- Encloses the motor under each arm of a toy quadcopter, and lands on the floor when the legs give way.
- Datum: rotor axis, at the arm's underside; x points outboard.
- The arm's seat is an outline round two circles: radius 6.3 mm at x -10.95, and 7.7 mm at x 2.2.
- Motor: 7 mm across at x -10.95, its end 15 mm down; it must not slip out. Two leads leave that end. A 9 mm sleeve surrounds it down to 5 mm below the datum.
- Rotor shaft: at x 0, in a 5.8 mm tube that ends 7.3 mm down; the shaft ends 9.4 mm down.
- A boss at x 6.2 takes one 1.7 mm screw from below.
- The camera case hangs 29.1 mm below the datum, and the lens 30.9 mm when it is tilted fully down, by 45°; the foot should touch first.
- Motor heat: about 0.8 W in hover.
- Falls of 1 m; 400,000 a year.

To touch before the camera the foot goes 31.6 mm down, well past the motor, and that leaves room for the leads. The lens sets this length: a foot of 29.8 mm would reach 0.7 mm below the camera case, but the lens hangs 1.1 mm lower still when tilted fully down and would strike the floor first. At 31.6 mm the foot ends 0.7 mm below the lens. The foot is PP with a 0.8 mm wall, so it gives in a fall. From the arm's long outline it tapers to a toe about 10 mm across under the motor, with a 2.2 mm round at the bottom.

One screw holds it, in a deep well with a 1.2 mm floor, and one screw alone would let it turn. Two inner ribs stand 0.2 mm off the motor's sleeve and stop that. A third rib ends 0.05 mm below the can and keeps the motor in its seat.

Heat leaves through two upright slots in each flank, 1.1 mm wide and 8 and 4.5 mm long. In the injection mould two side cores form them; the rest draws straight.

The model, in build123d:

```python
"""Foot. z = 0 lies 6.2 above the arm's underside, which is at SEAT_BOTTOM; x and y count from the rotor axis."""

import math
from build123d import *

DRAFT = 0.75
VENT_W = 1.1
CLEAR = 1.9
WELL = 3.6
POST = 5.6
FLOOR = 1.2
LEAD_IN = 0.3
MODULE = 0.3
PINION_TEETH = 10
GEAR_TEETH = 63
CENTRES = MODULE * (PINION_TEETH + GEAR_TEETH) / 2
MOTOR_D = 7
MOTOR_L = 20
MOTOR_Z = -1.2
SEAT_BOTTOM = -6.2
SLEEVE_D = 9
FOOT_SCREW_X = 6.2
FOOT_END, FOOT_WALL = -37.8, 0.8  # the end lies 0.7 below the lens when that is tilted fully down
FOOT_TOP = (-CENTRES, 6.3, 2.2, 7.7)
FOOT_TOE = (-CENTRES, 5.1, -9.9, 5.15)
FOOT_VENTS = [(-8, 8), (-3.8, 4.5)]  # x, length
FOOT_PLAY = 0.2  # between its two guide ribs and the motor's sleeve
UP = (Align.CENTER, Align.CENTER, Align.MIN)
CUT = Mode.SUBTRACT


def level(z):
    return Plane.XY.offset(z)


def pin(d, z0, z1, mode=Mode.ADD, draft=DRAFT):
    """A round boss or hole, d across at z0, that narrows toward z1 by the draft (and widens if that is negative)."""
    r0, r1 = d / 2, d / 2 - abs(z1 - z0) * math.tan(math.radians(draft))
    with Locations((0, 0, min(z0, z1))):
        if draft:
            Cone(*((r0, r1) if z0 < z1 else (r1, r0)), abs(z1 - z0), align=UP, mode=mode)
        else:
            Cylinder(r0, abs(z1 - z0), align=UP, mode=mode)


def slab(w, l, z0, z1, at=(0, 0), corner=0.0, mode=Mode.ADD, draft=DRAFT):
    """A rib, box or pocket, w by l at z0, that narrows toward z1 by the draft."""
    with BuildSketch(level(z0), mode=Mode.PRIVATE) as plan:
        with Locations(at):
            RectangleRounded(w, l, corner) if corner else Rectangle(w, l)
    extrude(plan.sketch, z1 - z0, taper=draft, mode=mode)


def egg(x0, r0, x1, r1, z=0.0, grow=0.0):
    """Two circles on the x axis and their common tangents."""
    r0, r1 = r0 + grow, r1 + grow
    c = (r0 - r1) / (x1 - x0)
    s = math.sqrt(1 - c * c)
    a, b, d, e = (x0 + r0 * c, r0 * s, z), (x1 + r1 * c, r1 * s, z), (x1 + r1 * c, -r1 * s, z), (x0 + r0 * c, -r0 * s, z)
    return Face(Wire([Edge.make_three_point_arc(a, (x0 - r0, 0, z), e), Edge.make_line(e, d), Edge.make_three_point_arc(d, (x1 + r1, 0, z), b), Edge.make_line(b, a)]))


def foot_vents():
    with BuildSketch(Plane.XZ, mode=Mode.PRIVATE) as vents:
        for x, length in FOOT_VENTS:
            with Locations((x, SEAT_BOTTOM - 1.4 - length / 2)):
                SlotOverall(length, VENT_W, rotation=90)
    return vents.sketch


top, toe = SEAT_BOTTOM, FOOT_END
with BuildPart() as room:
    loft([egg(*FOOT_TOP, top, -FOOT_WALL), egg(*FOOT_TOE, toe + FOOT_WALL, -FOOT_WALL)], ruled=True)
    fillet(room.edges().group_by(Axis.Z)[0], 1.2)
    with Locations((FOOT_SCREW_X, 0)):
        pin(POST + 0.4, top, toe, CUT, -DRAFT)
    slab(4, FOOT_WALL, MOTOR_Z - MOTOR_L - 0.05, toe, (-CENTRES - MOTOR_D / 2 - 1.2, 0), mode=CUT, draft=-0.55)  # keeps the motor in its seat
    with BuildPart(mode=CUT):  # a rib on each side of the motor's sleeve keeps the foot from turning on its screw
        slab(FOOT_WALL, 2 * SLEEVE_D, top, toe, (-CENTRES, 0), draft=-0.55)
        with Locations((-CENTRES, 0)):
            pin(SLEEVE_D + 2 * FOOT_PLAY, top, toe, CUT, 0.55)
            pin(SLEEVE_D + 2 * (FOOT_PLAY + LEAD_IN), top, top - 1, CUT, 25)
with BuildPart() as foot:
    loft([egg(*FOOT_TOP, top), egg(*FOOT_TOE, toe)], ruled=True)
    fillet(foot.edges().group_by(Axis.Z)[0], 2.2)
    add(room.part, mode=CUT)
    with Locations((FOOT_SCREW_X, 0)):
        pin(WELL, top - FLOOR, toe, CUT, -DRAFT)
        pin(CLEAR, top, top - FLOOR, CUT, 0)
    extrude(foot_vents(), 10, both=True, mode=CUT)

result = foot.part
```
